Last gear of a small screw drive: it turns the lead screw, and it also sits in the stack that clamps the screw to its bearing. Start from the bearing's inner ring, whose face is z = 0.

The inner ring is 8 mm in bore and 12.2 outside; the ring round it, from 12.7 mm outward, stands still. A sleeved ring, 6 mm in bore, fills the space between the inner ring and the screw, and ends at z -0.3. The screw's tail is 5.98 mm across, with a flat 2.5 mm from the axis, and ends at z 8.3. An M3 screw with a 9.5 mm washer clamps the stack from behind the tail. The driving gear has 19 teeth of module 0.5, 20 degrees, without profile shift, 16.25 mm away, from z 4.7 to 11.2, and floats 0.25 mm each way. Fixed screw heads stand up to z 3.95, from 11.1 mm radius outward.

Torque is 0.2 N m running at about 1,000 rpm and 1.4 in a stall. A stall also pulls 1,400 N through the clamped stack. Quantity: 10,000 a year.

The centre distance fixes the tooth count: 2 × 16.25 / 0.5 - 19 = 46 teeth, 24 mm over the tips. That is wider than the circle inside the screw heads, so the teeth must run above them. A hub 4.7 mm long lifts them there, with about 0.75 mm to spare.

The hub is 11 mm across, so it bears on the turning inner ring and stays off the fixed one. On the 45 mm² between it and the bearing's bore, 1,400 N gives 31 MPa.

Teeth, hub and a D-shaped bore can all be pressed in one direction, so the gear is sintered steel, hardened and filled with oil. No keyway has to be cut. The bore has 0.04 mm of room at the flat and slips on.

The toothed part is 4 mm wide. A stall puts 1.4 / 0.0115 = 122 N on the teeth. The whole gear is 8.7 mm long, 0.4 more than the tail reaches, so the washer clamps the gear and not the screw's end.

The model, in CadQuery:

```python
"""Output gear."""

from math import acos, cos, degrees, pi, radians, sin, sqrt, tan
import cadquery as cq

MODULE, PRESSURE_ANGLE, THINNING = 0.5, 20, 0.04  # each tooth is thinned for backlash
OUTPUT_TEETH = 46
OUTPUT_W, OUTPUT_HUB_D, OUTPUT_HUB_L = 4, 11, 4.7
RING_BORE = 6
FLAT_R = 2.5


def polar(r, angle):
    return (r * cos(radians(angle)), r * sin(radians(angle)))


def teeth(count, shift=0):
    """Involute teeth, each flank in two arcs, with round roots; the first tooth points along +x."""
    pitch_r = MODULE * count / 2
    base_r = pitch_r * cos(radians(PRESSURE_ANGLE))
    tip_r, root_r = pitch_r + MODULE * (1 + shift), pitch_r - MODULE * (1.25 - shift)
    thickness = MODULE * (pi / 2 + 2 * shift * tan(radians(PRESSURE_ANGLE))) - THINNING

    def half_angle(r):
        rolled = [tan(a) - a for a in (radians(PRESSURE_ANGLE), acos(min(base_r / r, 1)))]
        return degrees(thickness / 2 / pitch_r + rolled[0] - rolled[1])

    foot_r = root_r + 0.3 * MODULE
    radii = [foot_r + (tip_r - foot_r) * k / 4 for k in range(5)]
    outline = cq.Workplane("XY").moveTo(*polar(foot_r, -half_angle(foot_r)))
    for k in range(count):
        middle = 360 * k / count
        rise = [polar(r, middle - half_angle(r)) for r in radii]
        fall = [polar(r, middle + half_angle(r)) for r in reversed(radii)]
        outline = (
            outline.threePointArc(rise[1], rise[2])
            .threePointArc(rise[3], rise[4])
            .threePointArc(polar(tip_r, middle), fall[0])
            .threePointArc(fall[1], fall[2])
            .threePointArc(fall[3], fall[4])
            .threePointArc(
                polar(root_r, middle + 180 / count),
                polar(foot_r, middle + 360 / count - half_angle(foot_r)),
            )
        )
    return outline.close()


def flatted_bore():
    """The output gear's bore, which slips over the screw's flat."""
    r, flat = RING_BORE / 2 + 0.03, FLAT_R + 0.04
    y = sqrt(r**2 - flat**2)
    return cq.Workplane("XY").moveTo(flat, -y).lineTo(flat, y).threePointArc((-r, 0), (flat, -y)).close()


result = (
    cq.Workplane("XY")
    .circle(OUTPUT_HUB_D / 2)
    .extrude(OUTPUT_HUB_L)
    .union(teeth(OUTPUT_TEETH).extrude(OUTPUT_W).translate((0, 0, OUTPUT_HUB_L)))
    .cut(flatted_bore().extrude(OUTPUT_HUB_L + OUTPUT_W))
)
```
